Each leg of a spraying drone is a 20 mm tube, leaning outward by 20°. Design what fixes it under the body's 4 mm aluminium bottom plate.

Datum: the point on the leg's axis 2.2 mm below the plate; x level and outward.
- Four M4 screws come down through the plate at x = -27 and -2, y = ±16.
- A plastic shell 2.2 mm thick lies against the plate's underside. Its window can follow your part. The joint must be watertight, but the screws must not squeeze the shell, because it creeps.
- The leg's top end lies 12 mm down its axis. A 4.5 mm hole in its side toward -y, 21 mm down, is there for security.

A hard landing pushes up with 287 N, 179 mm outboard. The leg must come out for repair yet never drop in flight. Mud and fertiliser get everywhere. 6,000 a year.

Screws that clamp plastic lose their preload as it creeps. So the flange rises as a plinth through the shell's window and bears on the plate with a milled, unpainted face. Around it a rebate leaves 1 mm for a sponge gasket beside the 2.2 mm shell.

The plinth comes to a point 9 mm outboard, against the landing's moment. The inner screws, 36 mm from there, each see 287 × 170 / (2 × 36) = 0.7 kN, well within an M4. The metal is about 6.6 mm thick at the threads. The four holes run right through it, inside the gasket's ring, so water could creep up bare threads into the body. All four screws therefore go in with medium-strength thread locker, which fills the threads and seals them; a screw that has been out needs it afresh.

Flange, slanted sleeve and gusset make one A380 die casting. The sleeve has a 20.05 mm bore, 43 mm deep, and a 3 mm wall. A 1.5 mm slit lets one M4 screw pinch the leg. It runs out into an 8 mm hole, which frees the sleeve to close and gives the slit no sharp end. A boss on the side takes a second screw, which reaches into the leg's hole, so the leg can't drop if the pinch slackens.

CAD program (CadQuery, mm):

```python
"""Leg socket. The origin is the brief's datum, but z runs up the leg's axis, so the flange lies aslant by 20 degrees."""

import math
import cadquery as cq

STOCK = 0.4
DRAFT = 1.5
BLEND = 1
SHELL_WALL = 2.2
SPLAY = 20
LEG_D = 20
LEG_BORE = 20.05
LEG_SEAT, LEG_SLEEVE, LEG_SLEEVE_D = 12, 55, 26
LEG_FLANGE = (-35, 18, 23, 7)           # from, to, half width, thickness below the bottom plate
LEG_SCREWS = [(x, y) for x in (-27, -2) for y in (-16, 16)]
PLINTH = [(-31, -20), (1, -20), (10, 0), (1, 20), (-31, 20)]
PLINTH_R = 4
PLINTH_LEAD = 0.5
SOCKET_GAP = 1
LEG_PINCH, LEG_LUG_W, LEG_LUG_H = (-13.5, -46), 22, 15
LEG_SLIT, SAW_D, SAW_END, SLIT_HOLE, SLIT_Z = 1.5, 40, (-28.5, -30), 8, -21
KEEP_D, KEEP_H = 9, 16.5                # the second screw's boss, level with the relief hole
CLEAR = {3: 3.4, 4: 4.5}


def tan(degrees):
    return math.tan(math.radians(degrees))


def lathe(points):
    """A body of revolution: points are (radius, z) about Z."""
    return cq.Workplane("XZ").polyline(points).close().revolve(360, (0, 0, 0), (0, 1, 0))


def drafted(sketch, height, angle=DRAFT):
    """A sketch raised to both sides of its plane, with draft from there."""
    foot = sketch.val()
    head = foot.offset2D(-height * tan(angle), "intersection")[0].translate(sketch.plane.zDir * height)
    return cq.Workplane(obj=cq.Solid.makeLoft([foot, head], True)).mirror("XZ", union=True)


def level(body):
    """From a leg's frame to the level one."""
    return body.rotate((0, 0, 0), (0, 1, 0), SPLAY)


def above(z):
    """All that lies above a level plane."""
    return level(cq.Workplane("XY", origin=(0, 0, z)).rect(100, 100).extrude(50))


def seams(body, parts):
    """The edges along which the parts of a body meet."""
    own = cq.Compound.makeCompound([e for part in parts for e in part.edges().vals()])
    return body.edges().filter(
        lambda e: cq.Vertex.makeVertex(*e.positionAt(0.5).toTuple()).distance(own) > 1e-3
    )


# The face with which a leg socket bears on the plate: round its four screws, with a heel outward against the landing's moment
plinth = (
    cq.Workplane("XY", origin=(0, 0, -SOCKET_GAP))
    .polyline(PLINTH).close()
    .extrude(SHELL_WALL + SOCKET_GAP)
    .edges("|Z").fillet(PLINTH_R)
    .faces(">Z").edges().chamfer(PLINTH_LEAD)
)

# The flange, with the rebate for shell and gasket round the plinth
x0, x1, half, t = LEG_FLANGE
under = SHELL_WALL - t
side = cq.Workplane("XZ").polyline([(x0, under), (x1, under), (x1, 0), (x0, 0)]).close()
edge = [(x0 - 1, half - 4), (x0 + 3, half), (4, half), (x1 + 1, 10)]
outline = (
    cq.Workplane("XY", origin=(0, 0, -SOCKET_GAP))
    .polyline(edge[::-1] + [(x, -y) for x, y in edge]).close()
    .extrude(-10)
)
flange = level(drafted(side, half + 1).intersect(outline).union(plinth))

gusset = drafted(cq.Workplane("XZ").polyline([(-29, 6), (-11, -13), (-11, 1)]).close(), 1.5, 3)

# A round-ended lug: the circle, and the tangents from it to the corners
lug_r, lug_x, lug_z = 5, -5 - LEG_PINCH[0], LEG_LUG_H / 2
way = math.atan2(lug_z, lug_x) + math.acos(lug_r / math.hypot(lug_x, lug_z))
touch_x, touch_z = lug_r * math.cos(way), lug_r * math.sin(way)
pinch = drafted(
    cq.Workplane("XZ", origin=(LEG_PINCH[0], 0, LEG_PINCH[1]))
    .moveTo(lug_x, -lug_z)
    .lineTo(lug_x, lug_z)
    .lineTo(touch_x, touch_z)
    .threePointArc((-lug_r, 0), (touch_x, -touch_z))
    .close(),
    LEG_LUG_W / 2,
)

keep_plane = cq.Workplane("XZ", origin=(0, 0, SLIT_Z))
boss = cq.Workplane(
    obj=cq.Solid.makeCone(KEEP_D / 2 + 1, KEEP_D / 2, KEEP_H).moved(keep_plane.plane.location)
)

core = (
    lathe([
        (0, -LEG_SLEEVE), (LEG_D / 2 - 0.25, -LEG_SLEEVE), (LEG_D / 2 - 0.9, -LEG_SEAT - STOCK),
        (8, -LEG_SEAT - STOCK), (7.6, 0), (0, 0),
    ])
    .cut(above(-4))
    .faces(">Z").edges().fillet(BLEND)
)

sleeve = lathe([
    (0, -LEG_SLEEVE), (LEG_SLEEVE_D / 2 - 0.6, -LEG_SLEEVE), (LEG_SLEEVE_D / 2, 0.6 - LEG_SLEEVE),
    (LEG_SLEEVE_D / 2, 10), (0, 10),
]).cut(above(-2))

socket = sleeve.union(flange).union(gusset).union(pinch).union(boss)
socket = seams(socket, [sleeve, flange, gusset, pinch, boss]).fillet(BLEND)
socket = socket.cut(core)

r = LEG_BORE / 2
socket = socket.cut(lathe([
    (0, -LEG_SLEEVE), (r + 0.6, -LEG_SLEEVE), (r, 0.6 - LEG_SLEEVE), (r, -LEG_SEAT), (0, -LEG_SEAT),
]))

# right through: thread locker seals them
screws = (
    cq.Workplane("XY", origin=(0, 0, SHELL_WALL))
    .pushPoints(LEG_SCREWS)
    .circle(2)
    .extrude(-LEG_FLANGE[3] - 1)
)
socket = socket.cut(level(screws))

# the saw's slit
slit = (
    cq.Workplane("XZ", origin=(0, LEG_SLIT / 2, 0))
    .center(SAW_END[0], SAW_END[1] - 20)
    .slot2D(40 + SAW_D, SAW_D, 90)
    .extrude(LEG_SLIT)
)
socket = (
    socket.cut(slit)
    .cut(cq.Workplane("YZ", origin=(0, 0, SLIT_Z)).circle(SLIT_HOLE / 2).extrude(-LEG_SLEEVE_D))
    .cut(cq.Workplane("XZ", origin=(0, 0, SLIT_Z)).circle(2).extrude(LEG_SLEEVE_D))
)

# the pinch screw: clearance on one side of the slit, thread on the other
pinch_at = (LEG_PINCH[0], 0, LEG_PINCH[1])
socket = (
    socket
    .cut(cq.Workplane("XZ", origin=pinch_at).circle(CLEAR[4] / 2).extrude(LEG_LUG_W / 2))
    .cut(cq.Workplane("XZ", origin=pinch_at).circle(2).extrude(-LEG_LUG_W / 2))
)

result = socket
```
